An M8 eye bolt on each side of a switchgear cradle clamps the withdrawable body, and this piece is the bolt's hinge; 4,000 are needed a year. The bolt's eye is 18 mm across and 9.6 mm thick and turns on a vertical 8 mm pin, 24 mm long, whose axis stands 7 mm outside the cradle's side plate; the bolt points forward when clamped, pulls with 9.7 kN in a short circuit, and swings outward by 135°. Three M6 screws hold the piece to the plate at the bolt's height, 26, 42 and 58 mm behind the pin; the plate is cut away up to 14 mm behind the pin, and the clamped body comes within 14 mm in front of it.

With 9.7 kN on a pin 7 mm off the plate, I want a solid block. It is S355, sawn from 25 x 15 mm flat bar, so only the slot and the holes need machining.

The slot is 10 mm wide for the 9.6 mm eye and runs 14 mm behind the pin, which leaves 5 mm behind the eye as it turns. Two cheeks of 7.5 mm remain. Beside the pin hole they have 2 x 7.5 x (15 - 8) = 105 mm², so 92 MPa; the 24 mm pin bears on them with 87 MPa. The block ends 9 mm in front of the pin, clear of the body.

The offset pull also tips the block: 9.7 kN x 7 mm = 68 N m. The three screws in line resist this over the length of the seat, with about 1 kN in the rearmost. The pin hole is reamed a little under 8 mm, so the pin stays by its press fit. Zinc plating suits indoor use.

The model, in OpenSCAD:

```openscad
// Clevis, as it stands on the cradle's right side. x runs outward from the cradle's middle, with the side plate's outer face at 230;
// y runs to the rear, with the pin at 66; z runs up from the bolt's axis.

$fn = 96;

TIGHT = 0.03;  // the pin hole is reamed so much under the stock pin's size, for a press fit
CLEAR_6 = 6.6;
CRADLE_HALF = 230;
SWING_X = 237;
SWING_Y = 66;
SWING_PIN_D = 8;
CLEVIS_Y = [57, 132];
CLEVIS_SECTION = [15, 25];
CLEVIS_GAP = 10;
CLEVIS_ROOT = 80;
CLEVIS_SCREWS = [92, 108, 124];  // along y

eps = 0.01;

module clevis() {
    difference() {
        translate([CRADLE_HALF, CLEVIS_Y[0], -CLEVIS_SECTION[1] / 2])
            cube([CLEVIS_SECTION[0], CLEVIS_Y[1] - CLEVIS_Y[0], CLEVIS_SECTION[1]]);

        // slot
        translate([CRADLE_HALF - eps, CLEVIS_Y[0] - eps, -CLEVIS_GAP / 2])
            cube([CLEVIS_SECTION[0] + 2 * eps, CLEVIS_ROOT - CLEVIS_Y[0] + eps, CLEVIS_GAP]);

        // swing pin
        translate([SWING_X, SWING_Y, 0])
            cylinder(h = CLEVIS_SECTION[1] + 2 * eps, d = SWING_PIN_D - TIGHT, center = true);

        // screws
        for (y = CLEVIS_SCREWS)
            translate([CRADLE_HALF - eps, y, 0])
                rotate([0, 90, 0])
                    cylinder(h = CLEVIS_SECTION[0] + 2 * eps, d = CLEAR_6);
    }
}

clevis();
```
